- Function: holds and feeds a soft three-finger beak at the far end of an air gripper, where weight counts. The beak is pushed on and pulled off by hand.
- Datum: the beak's root face, 13.5 mm across, which rests against this piece.
- Beak, downward: port 6.4 mm in diameter and 5.8 deep, with a groove 8.6 mm in diameter from 3.2 to 4.0 mm. Then a chamber 9.5 mm wide, down to 9 mm. It is silicone of 55 Shore A.
- Above: an adapter with an M5 x 0.8 stud pointing down, 6.5 mm long. Its first 1.5 mm is a 3.6 mm relief that holds a 3.5 x 1 O-ring. Joint torque 1 N m, tightened before the beak goes on.
- Room: at most 4 mm between adapter and beak, and 15 mm across.
- Air -85 to +100 kPa, up to 110 °C. 2,000 a year.

Weight counts at this end, so I use aluminium, a third of brass. It is turned from round bar and anodised black.

The 6.4 mm port stretches over a 7.4 mm stem, 16 percent, which seals it. A 9.4 mm flange snaps into the groove; a cone at 30 degrees to the axis, from 6.0 mm, opens the port on the way.

The collar is 13.4 mm across, matching the root, and 3 mm high. The M5 thread starts inside it and runs down the stem, so the joint adds no height. A 5.2 mm mouth, 1.5 deep, squeezes the O-ring in the stud's relief to 0.8 mm.

A round collar has no flats, and the nose is open before the beak goes on, so a socket for a 4 mm key is broached there, with about 2 mm of depth below the thread. The 4.2 mm bore leaves about 0.6 mm of each flat to drive on. At 1 N m that is roughly 155 MPa, a little over half of the alloy's yield. Air passes through the same bore.

CAD program (build123d, mm):

```python
"""Round nozzle."""

from math import radians, tan
from build123d import *

m5 = 5
m5_drill = 4.2
mouth_d, mouth_depth = 5.2, 1.5  # squeezes the O-ring by a fifth
tap_depth = 6.2
seal_lead = 0.4
edge_break = 0.2
round_stem_d, round_flange_d = 7.4, 9.4
flange_land = 0.6
nose_angle = 30
nose_play = 0.4
collar_d, collar_height, collar_chamfer = 13.4, 3, 0.4  # the head of the round nozzle
key_size, key_depth = 4.05, 2.5  # socket in its nose for a 4 mm key (ISO 2936)
round_port_d = 6.4
round_groove_z = -3.2
UP = (Align.CENTER, Align.CENTER, Align.MIN)
DOWN = (Align.CENTER, Align.CENTER, Align.MAX)


def turned(outline):
    """A solid about Z from (diameter, z) corners, closed along the axis."""
    points = [(d / 2, z) for d, z in outline]
    ends = [(0, z) for r, z in (points[-1], points[0]) if r]
    with BuildPart() as solid:
        with BuildSketch(Plane.XZ):
            with BuildLine():
                Polyline(*points, *ends, close=True)
            make_face()
        revolve(axis=Axis.Z)
    return solid.part


def mouth_outline(d, depth, face=0, way=1):
    """A bored seat with its lead-in, from a face inward."""
    return [(d + 2 * seal_lead * tan(radians(30)), face), (d, face + way * seal_lead), (d, face + way * depth)]


def barb_outline(port_d, stem_d, flange_d, groove_z, bead=()):
    """The part of a nozzle that lies in the rubber, from its nose up: cone, flange and stem."""
    nose_d, under = port_d - nose_play, groove_z - flange_land
    return [(nose_d, under - (flange_d - nose_d) / 2 / tan(radians(nose_angle))), (flange_d, under), (flange_d, groove_z - edge_break),
            (flange_d - 2 * edge_break, groove_z), (stem_d, groove_z), *bead, (stem_d, 0)]


round_barb = barb_outline(round_port_d, round_stem_d, round_flange_d, round_groove_z)

thread_top = collar_height - mouth_depth
with BuildPart() as nozzle:
    Cylinder(collar_d / 2, collar_height, align=UP)
    chamfer(nozzle.edges().group_by(Axis.Z)[-1], collar_chamfer)
    add(turned(round_barb))
    add(turned(mouth_outline(mouth_d, mouth_depth, collar_height, -1)), mode=Mode.SUBTRACT)
    with Locations((0, 0, thread_top)):
        Cylinder(m5 / 2, tap_depth, align=DOWN, mode=Mode.SUBTRACT)
    Hole(m5_drill / 2)
    with BuildSketch(Plane.XY.offset(round_barb[0][1])):
        RegularPolygon(key_size / 2, 6, major_radius=False)
    extrude(amount=key_depth, mode=Mode.SUBTRACT)

result = nozzle.part
```
